This block joins a ball carriage to its lead screw nut and carries a second, sprung slide for a soldering iron.

Origin: centre of the carriage's mounting face; x outwards, y to the rear, z up the slide.
- Carriage: M3 threads, 3.5 deep, at y ±10, z ±10.
- Nut: axis x 16; body 14 mm, 18 long, pointing down; flange seat at z 22; M3 screws at y ±10.
- Second rail, 9 mm wide: on a face at x 30, M3 at z -3 and 17.
- Stop bridge: on top, M3 at x 25, y ±17.
- Home flag: on a face at y -21, M3 at x 4 and 10.5, z 16.5.
- Sensor target: on a face at z -15, M3 at x 11 and 24, y -17.

Thrust is 150 N rated, 300 N peak. The iron's line is 87 mm in front of y 0. The nut must find its own place on the screw before the block is tightened to the carriage. 200 a year.

Six neighbours need square faces in fixed relation, so this is one solid block of 6061-T6, 30 x 42 x 37 mm, milled and anodised.

The carriage screws go in from the outer face, where they can be tightened after the nut's. Their 6 mm counterbores are 8 mm deep: a 25 mm screw then has 22 mm of grip and 3 mm of thread in the carriage, inside its 3.5 mm limit. The 3.4 mm clearance holes let the block shift 0.2 mm in y and z to suit the nut, but not in x. The counterbores also lie 2.5 mm clear of the second rail.

The nut's bore is 14.4 mm right through, which is simpler than a blind seat. Between it and the carriage screws 1.1 mm of wall remains. The second rail's threads break into the bore after 6.8 mm; 8 mm screws through the rail use 5 mm of that and stop short of the nut.

The bore is wider than the nut so that the nut finds its own place in x too. A reamed 14 mm bore holds it fast, and any error in the bore's 16 mm from the carriage or in the carriage's height then pushes the screw sideways. In 14.4 mm the nut can shift 0.2 mm, as far as the 3.4 mm holes of its flange allow, and its screws are tightened while the block lies lightly against the carriage.

The model, in OpenSCAD:

```openscad
/*
Nut block. The origin is the machine's tilt pivot, which lies off the part, and x runs inwards, towards the carriage.

The brief's origin is at (-19, 0, 159) here. Its x runs the other way, so its axes are left-handed: brief x = -19 - x, y = y, z = z - 159.
*/

$fn = 96;
eps = 0.01;

M3 = 3;
PITCH = 0.5;  // ISO metric coarse
CLEAR = 3.4;  // ISO 273, medium
POINT = 0.3;  // length of a drill's point, in diameters

PLATE_T = 12;
FACE = -PLATE_T / 2;
SCREW_X = -35;

RAIL_12_HEIGHT = 13;
RAIL_12_HOLES = [20, 20];
RAIL_9_PITCH = 20;
CARRIAGE_Z = 159;
BLOCK_X = [-49, FACE - RAIL_12_HEIGHT];
BLOCK_W = 42;
BLOCK_Z = [144, 181];
NUT_D = 14;
NUT_BORE = NUT_D + 0.4;  // the nut finds its own place on the screw before its flange is tightened
NUT_P = 20;
FLAG_H = 11;
FLOAT_RAIL_Z = 166;
TARGET_SCREWS = [for (x = [-43, -30]) [x, 4 - BLOCK_W / 2]];

// Bores start at the origin and run along +z.

module through(d, depth) {
    translate([0, 0, -eps]) cylinder(d = d, h = depth + 2 * eps);
}

// Threads are drawn at their major diameter, and blind holes end in the drill's point.
module tap(d, depth) {
    r = d / 2;
    drill = d - PITCH;
    drilled = depth + 3 * PITCH;
    rotate_extrude()
        polygon([
            [0, -eps], [r, -eps], [r, depth],
            [drill / 2, depth], [drill / 2, drilled],
            [0, drilled + POINT * drill]
        ]);
}

module down() {
    rotate([180, 0, 0]) children();
}

module along_x() {
    rotate([0, 90, 0]) children();
}

module along_y() {
    rotate([-90, 0, 0]) children();
}

module block_holes() {
    // nut
    translate([SCREW_X, 0, BLOCK_Z[1]])
        down() through(NUT_BORE, BLOCK_Z[1] - BLOCK_Z[0]);

    // flange
    for (s = [-1, 1])
        translate([SCREW_X, s * NUT_P / 2, BLOCK_Z[1]])
            down() tap(M3, 5.5);

    // bridge
    for (s = [-1, 1])
        translate([BLOCK_X[0] + 5, s * (BLOCK_W / 2 - 4), BLOCK_Z[1]])
            down() tap(M3, 6.5);

    // carriage
    for (i = [-1, 1], j = [-1, 1])
        translate([BLOCK_X[0], i * RAIL_12_HOLES[0] / 2, CARRIAGE_Z + j * RAIL_12_HOLES[1] / 2])
            along_x() {
                through(CLEAR, BLOCK_X[1] - BLOCK_X[0]);
                translate([0, 0, -eps]) cylinder(d = 6, h = 8 + eps);
            }

    // float
    for (s = [-1, 1])
        translate([BLOCK_X[0], 0, FLOAT_RAIL_Z + s * RAIL_9_PITCH / 2])
            along_x() through(M3, SCREW_X - BLOCK_X[0] - NUT_BORE / 2 + 0.5);

    // flag
    for (x = [-29.5, -23])
        translate([x, -BLOCK_W / 2, BLOCK_Z[1] - FLAG_H / 2])
            along_y() tap(M3, 5);

    // target
    for (p = TARGET_SCREWS)
        translate([p[0], p[1], BLOCK_Z[0]])
            tap(M3, 5.5);
}

difference() {
    translate([BLOCK_X[0], -BLOCK_W / 2, BLOCK_Z[0]])
        cube([BLOCK_X[1] - BLOCK_X[0], BLOCK_W, BLOCK_Z[1] - BLOCK_Z[0]]);
    block_holes();
}
```
